Behind the head plate of a take-out robot, a right-angle reducer drives the belt that lifts the arm. This part carries the reducer on the plate's flat rear face. The reducer's axis is parallel to that face, 52 mm behind it, and its flange lies 36 mm to the left of the belt's middle plane. The flange has a pilot of 60 mm, 3 mm long, a 20 mm shaft, which is 25 mm thick up to the pulley, and four M6 threads on a 70 mm circle. The pulley on the shaft is 36 mm wide, centred on the belt, with 68 mm flanges. Both belt runs leave toward the head plate and may together pull with 3.0 kN, the most that the reducer's bearings take; reducer and motor weigh 7.4 kg. The position must survive removal for service. A sheet cover also needs an M4 fixing on the pulley's side, 78 mm behind the plate and 45 mm below the axis.

Between the reducer's flange and the pulley there are 18 mm. A plate 16 mm thick fills that and leaves 2 mm for the pulley to run. It stands on edge, 98 mm deep and 102 mm high, milled from 6061-T6.

The belt pulls toward the head plate, but 20 mm outside the foot, so it presses one edge of the foot on its seat and tips the other off. The three M6 screws in the foot stand 8 mm from the pressed edge and take 3000 × 20 / 8 = 7500 N, or 2500 N each. Tightened to 9 kN each, as M6 screws of class 8.8 can be, they hold it. The pull acts 28 mm beside the cheek's middle and bends it with 3000 × 28 = 84,000 N mm. Across the reducer's bore the section modulus is about 2300 mm³, so the stress is 37 N/mm².

The pilot sits in a register only 3.5 mm deep; beyond it the hole is 32 mm. This leaves whole metal under the four M6 heads, which are sunk 6.5 mm to clear the pulley.

Three M6 threads in the foot hold it. Two 6 mm pin holes, 80 mm apart, bring it back to the same place after service. One M4 thread takes the cover's post.

The model, in CadQuery:

```python
"""Reducer cheek, drawn where it stands on the robot.

x = 0 is the belt's middle plane, y = -128 is the head plate's rear face, and the reducer's axis is at y = -76, z = 741.
Left is -x, y runs to the rear and z runs up.
"""

import math
import cadquery as cq

BOTH = (-1, 1)
PIN = (6, 16)
DRIVE_PLATE_T = 16
BELT_DROP = 36
REDUCER_PCD = 70
REDUCER_PILOT = 60
REGISTER_DEPTH = 3.5
SHAFT_HOLE = 32
HEAD_Y = (-148, -128)
LIFT_Y, LIFT_Z = -76, 741
CHEEK_X, CHEEK_Y, CHEEK_Z = (-BELT_DROP, DRIVE_PLATE_T - BELT_DROP), (HEAD_Y[1], -30), (688, 790)
COVER_POST = (-50, 696)


def mid(span):
    return sum(span) / 2


CHEEK_PINS = [(mid(CHEEK_X), LIFT_Z + s * 40) for s in BOTH]
CHEEK_SCREWS = [(mid(CHEEK_X), LIFT_Z + k) for k in (-27, 0, 27)]
THREAD_DEPTH = HEAD_Y[0] + 6.5 + 27 - CHEEK_Y[0]  # M6x25 screws, with their heads sunk in the head plate
PIN_DEPTH = PIN[1] / 2 + PIN[0] / 4 + 0.5

reducer_side = cq.Workplane("YZ", origin=(CHEEK_X[0], LIFT_Y, LIFT_Z))
screw_side = cq.Workplane("YZ", origin=(CHEEK_X[1], LIFT_Y, LIFT_Z))
belt_side = cq.Workplane("YZ", origin=(CHEEK_X[1], 0, 0))
head_side = cq.Workplane("XZ", origin=(0, CHEEK_Y[0], 0))

(y0, y1), (z0, z1) = CHEEK_Y, CHEEK_Z
cheek = (
    cq.Workplane("YZ", origin=(CHEEK_X[0], 0, 0))
    .moveTo(mid(CHEEK_Y), mid(CHEEK_Z))
    .rect(y1 - y0, z1 - z0)
    .extrude(DRIVE_PLATE_T)
    .edges("|X and >Y")
    .fillet(10)
)

# The reducer's register, shaft hole and screws
cheek = (
    cheek.copyWorkplane(reducer_side)
    .circle(REDUCER_PILOT / 2)
    .cutBlind(REGISTER_DEPTH)
    .copyWorkplane(reducer_side)
    .circle(SHAFT_HOLE / 2)
    .cutBlind(DRIVE_PLATE_T)
    .copyWorkplane(screw_side)
    .rarray(REDUCER_PCD / math.sqrt(2), REDUCER_PCD / math.sqrt(2), 2, 2)
    .cboreHole(6.6, 11, 6.5)
)

# Tapped holes for the head plate's screws; the core is drilled three pitches deeper
cheek = (
    cheek.copyWorkplane(head_side)
    .pushPoints(CHEEK_SCREWS)
    .hole(6, THREAD_DEPTH)
    .copyWorkplane(head_side)
    .pushPoints(CHEEK_SCREWS)
    .hole(5, THREAD_DEPTH + 3)
)

# Reamed blind holes for dowels that stand half in each piece
cheek = cheek.copyWorkplane(head_side).pushPoints(CHEEK_PINS).hole(PIN[0], PIN_DEPTH)

# The cover post's M4 thread
cheek = cheek.copyWorkplane(belt_side).pushPoints([COVER_POST]).hole(4)

result = cheek
```
